Floor plate of a 56 kg indoor robot carrying 60 kg. Positions in mm from its centre, x lengthwise.
- Fits inside a shell 683 x 553, corners R48.5. M4 shell screws at x 0 and ±200, y ±264.5, adjustable 1 mm.
- Fixed on top for good: 30 mm steel tube posts (±175, ±203); sills along y ±233; castor bridges, 113 x 500, at x ±277.
- Castors sweep 96 diameter at (±277, ±168).
- Wheels, 200 x 50, at y ±160, leave downward. Axles reach y ±216.5; leads need 28 more, 50 wide.
- 12 mm guide rods, a close sliding fit, from below: (±78, ±203). M6 buffer screws: (±41, ±203).
- The battery, 208 x 154, leaves downward through the centre. Its cradle walls, 214 x 150, and a 40 x 208 strap rise there.
- M4 threads: x -201 and -131, y ±142; x 131 and 201, y ±164; (±85, ±100); (±70, ±120).
- 300 yearly.

Over a third of this plate is openings, so I laser it from one 4 mm sheet of S235, which welds to the posts and bridges. Four millimetres also gives the M4 threads nearly six turns, with no nuts to fit.

The outline is 679 x 549 mm, 2 mm inside the shell all round. Each wheel opening is 206 x 58 mm, and a 50 mm wide way runs from it to y 244.5 for the axle and leads. Castor openings are 104 mm, 4 mm clear of the sweep. The narrowest strip beside the battery, between the strap's slot and the wheel opening, is 25 mm.

Under each bridge an 88 x 200 mm window saves 0.55 kg; the bridge covers it. The rod holes are finished to H7 with a lead-in below. Shell screw holes are 6.6 mm for adjustment, and 5 mm holes vent the posts during welding. The lower edges are chamfered 0.3 mm, because hands reach under here.

The model, in build123d:

```python
"""Base plate."""

from build123d import *

SIDES = (-1, 1)
QUARTERS = [(sx, sy) for sx in SIDES for sy in SIDES]
CLEAR = {3: 3.4, 4: 4.5, 5: 5.5, 6: 6.6}  # clearance holes
SHEET = 2  # brackets and trays
EDGE_R = 3
LEAD_IN = 0.5
EDGE_BREAK = 0.3  # on the cut edges that a hand meets, where a piece is not tumbled; edge=0 gives a sheet piece as the laser leaves it
SHELL_L, SHELL_W, CORNER, SKIN = 686, 556, 50, 1.5
INSIDE_X, INSIDE_Y = SHELL_L / 2 - SKIN, SHELL_W / 2 - SKIN
TAB_W = 24
TAB_PITCH = 200
TAB_HOLE = 6.6
BASE_T = 4
BASE_GAP = 2
WHEEL_SLOT, BATTERY_OPENING, BRIDGE_WINDOW = (206, 58), (216, 158), (88, 200)  # wheels and battery come out downward
WAY_W, WAY_ROOM, WAY_R = 50, 28, 6  # cable way through base plate and sill: its width, and its room past the axle's end, where the phase lead's bend takes 27
POST_X = 175
POST_Y = 203
VENT = 5
CASTOR_X = 277
CASTOR_Y = 168
CASTOR_OPENING = 104
WHEEL_Y = 160
GUIDE_D = 12
GUIDE_X = 78
CLAMP = (46, 27, 15)
AXLE_END_Y = POST_Y + CLAMP[1] / 2
WAY_Y = AXLE_END_Y + WAY_ROOM
BUFFER_X = 41
GUARD_HOLES = (140, 240)
BATTERY_W = 154
BATTERY_PLAY = 1
CRADLE_HOLES = (170, 200)
STRAP_W = 40
STRAP_Y = BATTERY_W / 2 + BATTERY_PLAY + SHEET
STRAP_FOOT = 24
TRAY_X = 166
FRONT_TRAY_W = 256
REAR_TRAY_W = 300
TRAY_HOLES = {width: (70, width + 28) for width in (FRONT_TRAY_W, REAR_TRAY_W)}


def grid(size):
    """The four corners of a centred pattern."""
    return [(sx * size[0] / 2, sy * size[1] / 2) for sx, sy in QUARTERS]


def facing(point, z, x=None):
    """The place at a point whose own z points that way."""
    return Location(Plane(point, x_dir=x, z_dir=z))


BASE_TAPPED = [*((sx * TRAY_X + x, y) for sx, holes in zip(SIDES, TRAY_HOLES.values()) for x, y in grid(holes)), *grid(CRADLE_HOLES), *grid(GUARD_HOLES)]
GUIDE_SPOTS, BUFFER_SPOTS = ([(sx * x, sy * POST_Y) for sy in SIDES for sx in SIDES] for x in (GUIDE_X, BUFFER_X))
TAB_Y = INSIDE_Y - TAB_W / 2
TAB_SPOTS = [(k * TAB_PITCH, sy * TAB_Y) for sy in SIDES for k in (-1, 0, 1)]


def base_outline():
    with BuildSketch() as outline:
        RectangleRounded(2 * (INSIDE_X - BASE_GAP), 2 * (INSIDE_Y - BASE_GAP), CORNER - SKIN - BASE_GAP)
        with Locations(*((0, sy * WHEEL_Y) for sy in SIDES)):
            RectangleRounded(*WHEEL_SLOT, 8, mode=Mode.SUBTRACT)
        with Locations(*((0, sy * (WHEEL_Y + WAY_Y) / 2) for sy in SIDES)):  # the axle comes up here with its leads on
            RectangleRounded(WAY_W, WAY_Y - WHEEL_Y, WAY_R, mode=Mode.SUBTRACT)
        RectangleRounded(*BATTERY_OPENING, EDGE_R, mode=Mode.SUBTRACT)
        RectangleRounded(STRAP_W + 2 * SHEET, 2 * (STRAP_Y + STRAP_FOOT + SHEET), EDGE_R, mode=Mode.SUBTRACT)
        with Locations(*grid((2 * CASTOR_X, 2 * CASTOR_Y))):
            Circle(CASTOR_OPENING / 2, mode=Mode.SUBTRACT)
        with Locations(*((sx * CASTOR_X, 0) for sx in SIDES)):  # the bridges cover these
            RectangleRounded(*BRIDGE_WINDOW, 8, mode=Mode.SUBTRACT)
    return outline.sketch


edge = EDGE_BREAK

with BuildPart() as plate:
    extrude(base_outline(), BASE_T)
    if edge:
        chamfer(plate.edges().group_by(Axis.Z)[0], edge)
    with Locations(*TAB_SPOTS):
        Hole(TAB_HOLE / 2)
    with Locations(*grid((2 * POST_X, 2 * POST_Y))):
        Hole(VENT / 2)
    with Locations(*BUFFER_SPOTS):
        Hole(CLEAR[6] / 2)
    with Locations(*(facing((x, y, 0), (0, 0, -1)) for x, y in GUIDE_SPOTS)):  # H7; the rods go in from below
        CounterSinkHole(GUIDE_D / 2, GUIDE_D / 2 + LEAD_IN, 2 * BASE_T, 90)
    with Locations(*BASE_TAPPED):
        Hole(4 / 2)

result = plate.part
```
